- Covers one side of a robot's elbow, where either a belt drive or a cable loop stands out from the arm. The same cover must serve both sides.
- Datum: elbow axis on the arm's machined face; x runs down the arm.
- Sealing land, outside: 69 mm radius round the axis, running into a strip 120 mm wide that ends at x 222. Inside: 56 mm radius, 96 mm wide, ending at x 210.
- M4 threads at (−63, 0), (111, ±54) and (216, 0).
- A gasket between, 1 mm thick when clamped.
- Belt side: a pulley at the axis stands 21 mm out with its screws, another at x 172 stands 19.5 mm. Cable side: 20 mm.
- Workshop knocks and hose water.
- Two per arm, 600 a year.

The tallest item stands 21 mm out, so a flat plate won't do. A bulged shape about 290 mm long in 600 pieces a year suits sand casting in A356; a pressing or moulding tool would be hard to pay back. The outline is symmetrical about the arm's centre line, so one pattern fits both sides.

The cover is 26 mm high with a 4 mm wall. With the gasket, its roof is 23 mm from the arm's face, 2 mm above the pulley's screws. The dome's sides have 3° of draft.

A 5 mm rim follows the sealing land, and its underside is milled flat. At each of the four screws the dome is notched to a 7 mm radius, so short screws bear on 4 mm of rim and a key comes straight down. The dome's wall continues round each notch on the inside, which keeps the screws outside the sealed room.

The model, in build123d:

```python
"""Elbow cover. Its milled underside lies on z = 0, which the clamped gasket holds 1 mm out from the arm's face."""

from functools import cache
from typing import NamedTuple
from build123d import *

STOCK = 2
PITCH = {3: 0.5, 4: 0.7, 5: 0.8, 6: 1, 8: 1.25}
CLEAR = {3: 3.4, 4: 4.5, 5: 5.5, 6: 6.6, 8: 9}
ARM_DEPTH = 60
CHEEK = (69, ARM_DEPTH, 222, 55, 80)  # a keyhole: head radius, half width, length, end radius, blend
ELBOW_COVER, ELBOW_COVER_H, ELBOW_COVER_RIM, COVER_WALL, NOTCH_R = (64, 52, 215, 50, 80), 26, 5, 4, 7


def both(*spots):
    return [(x, side * y) for x, y in spots for side in ((1, -1) if y else (1,))]


def top(z):
    return Plane((0, 0, z), (1, 0, 0), (0, 0, 1))


def under(z):
    return Plane((0, 0, z), (1, 0, 0), (0, 0, -1))


class Holes(NamedTuple):
    """Like holes in one face. kind: drill, tap or ream; blind ones end in the drill's point; sink: a counterbore's diameter and depth; fine: a fine pitch; mouth: a countersink's diameter."""
    at: Plane
    spots: list
    d: float
    depth: float
    kind: str = "drill"
    blind: bool = False
    sink: tuple = None
    fine: float = 0
    mouth: float = 0

    @property
    def pitch(self):
        return self.fine or PITCH.get(self.d, 0)

    @property
    def drill(self):
        return {"drill": self.d, "tap": round(self.d - self.pitch + 0.01, 1), "ream": round(self.d - (0.2 if self.d < 13 else 0.5), 1)}[self.kind]

    @property
    def drilled(self):
        return self.depth + self.blind * {"drill": 0, "tap": 3 * self.pitch, "ream": 1}[self.kind]


def turned(points, at=Plane.XY):
    """The body of revolution of (radius, height) corners about the plane's normal; a third number rounds or, if negative, chamfers that corner."""
    with BuildPart() as body:
        with BuildSketch(Plane.XZ):
            add(outline(points))
        revolve(axis=Axis.Z)
    return at.location * body.part


def outline(points):
    with BuildSketch() as shape:
        make_face(Wire.make_polygon([p[:2] for p in points]).edges())
        for x, y, size in (p for p in points if len(p) > 2):
            corner = shape.vertices().sort_by_distance((x, y, 0))[0]
            fillet(corner, size) if size > 0 else chamfer(corner, -size)
    return shape.sketch


def keyhole(r, half, length, end_r, blend):
    """A round head on the origin that blends into a strip along +x."""
    with BuildSketch() as shape:
        add(outline([(0, -half), (length, -half, end_r), (length, half, end_r), (0, half)]))
        Circle(r)
        fillet([v for v in shape.vertices() if abs(abs(v.Y) - half) < 0.01 and 0 < v.X < r], blend)
    return shape.sketch


def inset(sizes, by):
    r, half, length, end_r, blend = sizes
    return r - by, half - by, length - by, max(end_r - by, 3), blend + by


def prism(shape, at, amount, taper=0, two_ways=False):
    with BuildPart() as body:
        with BuildSketch(at):
            add(shape)
        extrude(amount=amount, taper=taper, both=two_ways)
    return body.part


def rod(at, d, low, high):
    return Solid.make_cylinder(d / 2, high - low, at.offset(low))


def cut(*bodies):
    add(list(bodies), mode=Mode.SUBTRACT)


def face_off(at, size=800):
    """Machines away all that stands above the plane."""
    cut(rod(at, size, 0, 40))


def drill(*groups):
    for g in groups:
        mouth = [(g.mouth / 2, 0), (g.d / 2, (g.d - g.mouth) / 2)] if g.mouth else [(g.d / 2, 0)]
        points = [(0, 0)] + ([(g.sink[0] / 2, 0), (g.sink[0] / 2, -g.sink[1]), (g.d / 2, -g.sink[1])] if g.sink else mouth) + [(g.d / 2, -g.depth)]
        if g.blind and g.kind != "drill":
            points += [(g.drill / 2, -g.depth), (g.drill / 2, -g.drilled)]
        tool = turned(points + [(0, -g.drilled - 0.3 * g.drill * g.blind)])
        cut(*[g.at.location * Pos(x, y) * tool for x, y in g.spots])


ELBOW_COVER_SPOTS = both((-63, 0), (111, 54), (216, 0))


def cover_holes(spots, floor, high):
    return Holes(top(high), spots, CLEAR[4], high, sink=(8, high - floor))


ELBOW_COVER_HOLES = cover_holes(ELBOW_COVER_SPOTS, 4, ELBOW_COVER_RIM + 1)


@cache
def elbow_cover_outside():
    with BuildPart() as dome:
        add(prism(keyhole(*ELBOW_COVER), top(1), ELBOW_COVER_H - 1, 3))
        fillet(dome.edges().group_by(Axis.Z)[-1], 3.5)
        for x, y in ELBOW_COVER_SPOTS:  # a notch for each screw
            cut(turned([(0, 0), (NOTCH_R, 0), (NOTCH_R + 1, ELBOW_COVER_H + 1), (0, ELBOW_COVER_H + 1)], Plane((x, y, 0))))
    with BuildPart() as cover:
        add(prism(keyhole(*CHEEK), top(-STOCK), ELBOW_COVER_RIM + STOCK, 2))
        fillet(cover.edges().group_by(Axis.Z)[-1], 1.5)
        add(dome.part)
    return cover.part


@cache
def elbow_cover_core():
    with BuildPart() as room:
        add(prism(keyhole(*inset(ELBOW_COVER, COVER_WALL)), top(-STOCK - 1), ELBOW_COVER_H + STOCK + 1 - COVER_WALL, 3))
        fillet(room.edges().group_by(Axis.Z)[-1], 2)
        for x, y in ELBOW_COVER_SPOTS:
            cut(turned([(0, -4), (NOTCH_R + COVER_WALL, -4), (NOTCH_R + COVER_WALL + 1, ELBOW_COVER_H), (0, ELBOW_COVER_H)], Plane((x, y, 0))))
    return room.part


outside = elbow_cover_outside()
core = elbow_cover_core()
holes = ELBOW_COVER_HOLES

with BuildPart() as cover:
    add(outside)
    cut(core)
    face_off(under(0))
    drill(holes)

result = cover.part
```
